To open a clamp, a cable pushes a rod straight down. This lever turns that motion into a sideways kick that knocks a locked handle over its dead centre.

Datum: the lever's pivot, a 6 mm pin; x toward the handle, z up.
- Rod: on the line x = −26. It ends in a cone that grows from 5 to 14.3 mm in diameter over 10 mm. It is reached through a window 7 mm wide, from z = −42 to −18.
- The guide block's face is at x = −11, with a 7 mm slot round the pivot.
- Handle: its edge stands at x = 17, z = −114, and must be pushed at least 10 mm.
- Return spring: 6 mm in diameter, at z = 23, pushing toward +x. Its end belongs at x = 0.
- The cable can push with 680 N if the handle is stuck.
- The lever must rest clear of both rod and handle.
- Damp, greased, dusty. 50 a year.

The cone moves a follower sideways by 4.65 mm, and the handle needs 10, so the lever must multiply. Its nose sits 30 mm below the pivot and its toe 114 mm, a ratio of 3.8. The toe sweeps about 17 mm.

It is laser-cut from 6.35 mm C45, which runs in the 7 mm slots with 0.65 mm of play. The nose is rounded to 5 mm and hardened, because the cone slides on it. The toe has a 6 mm radius and rests 0.3 mm from the handle.

At rest the back edge leans on the guide's face and holds the nose 0.1 mm clear of the path of the rod's tip. A notch in the tail, 3 mm deep, keeps the return spring in place.

With 680 N on the cable and no friction, the cone presses the nose with 1.46 kN sideways and 680 N down. The nose's centre lies 30 mm below the pivot and 18.4 mm beside it, so the toe presses with (1462 N × 30 mm + 680 N × 18.4 mm) / 114 mm = 495 N. Just below the nose the 16 mm wide arm sees 495 N × 80 mm / 271 mm³ = 146 MPa, which C45 bears easily.

The part in FreeCAD (millimetres):

```python
"""Release lever. About its pivot: the nose for the rod (DOG), the toe that kicks the handle, and the tail for its spring. The brief's z is y here, and the plate's thickness runs along z."""

import math
import FreeCAD as App
import Part
from FreeCAD import Vector

PLATE = 6.35
GROUND_T = 9  # thickness of the lock plate under the rod, which stands over its middle
HEAD_X = (95, 145)
PIVOT_X = 200
HANDLE_W = 12
LOCK_X = HEAD_X[1] + 1.5
DOG_X = LOCK_X + GROUND_T / 2
DOG_TIP = 5
GUIDE_X = (126, 166)
LEVER_X, LEVER_Z, NOSE_Z, NOSE_R, KICK_Z, TAIL_Z = 177, 164, 134, 5, 50, 187


def outline(corners):
    """A face from corners (x, y) or (x, y, radius)."""
    points, ends, edges = [Vector(c[0], c[1], 0) for c in corners], [], []
    for k, (p, c) in enumerate(zip(points, corners)):
        r = c[2] if len(c) > 2 else 0
        if not r:
            ends.append((p, None, p))
            continue
        a, b = (points[k - 1] - p).normalize(), (points[(k + 1) % len(points)] - p).normalize()
        half = a.getAngle(b) / 2
        setback = r / math.tan(half)
        ends.append((p + a * setback, p + (a + b).normalize() * (r / math.sin(half) - r), p + b * setback))
    for (first, middle, last), following in zip(ends, ends[1:] + ends[:1]):
        if middle is not None:
            edges.append(Part.Arc(first, middle, last).toShape())
        if (following[0] - last).Length > 1e-6:
            edges.append(Part.LineSegment(last, following[0]).toShape())
    return Part.Face(Part.Wire(edges))


back, nose = GUIDE_X[1] + 0.05 - LEVER_X, Vector(DOG_X + DOG_TIP / 2 + 0.1 + NOSE_R - LEVER_X, NOSE_Z - LEVER_Z, 0)
toe, tail = Vector(PIVOT_X - HANDLE_W / 2 - 0.3 - 6 - LEVER_X, KICK_Z - LEVER_Z, 0), TAIL_Z - LEVER_Z

lever = outline([(-8, 2, 6), (-8, nose.y + NOSE_R - 0.5), (nose.x, nose.y + NOSE_R - 0.5), (nose.x, nose.y - NOSE_R + 0.5), (-8, nose.y - NOSE_R + 0.5), (-8, nose.y - 12),
                 (back, nose.y - 15), (back, nose.y - 28), (toe.x - 5, toe.y), (toe.x + 3, toe.y), (8, -50, 20), (8, tail + 8, 3), (-3, tail + 8, 1), (-3, tail + 3.3),
                 (0, tail + 3.3), (0, tail - 3.3), (-3, tail - 3.3), (-3, tail - 9, 2)]).extrude(Vector(0, 0, PLATE))

nose_round = Part.makeCylinder(NOSE_R, PLATE, nose)
# turned so that the cylinder's seam lies inside the lever
toe_round = Part.makeCylinder(6, PLATE, toe).rotated(toe, Vector(0, 0, 1), 90)
lever = lever.multiFuse([nose_round, toe_round]).removeSplitter()

pivot_hole = Part.makeCylinder(6.1 / 2, PLATE)
result = lever.cut(pivot_hole)
Part.show(result)
```
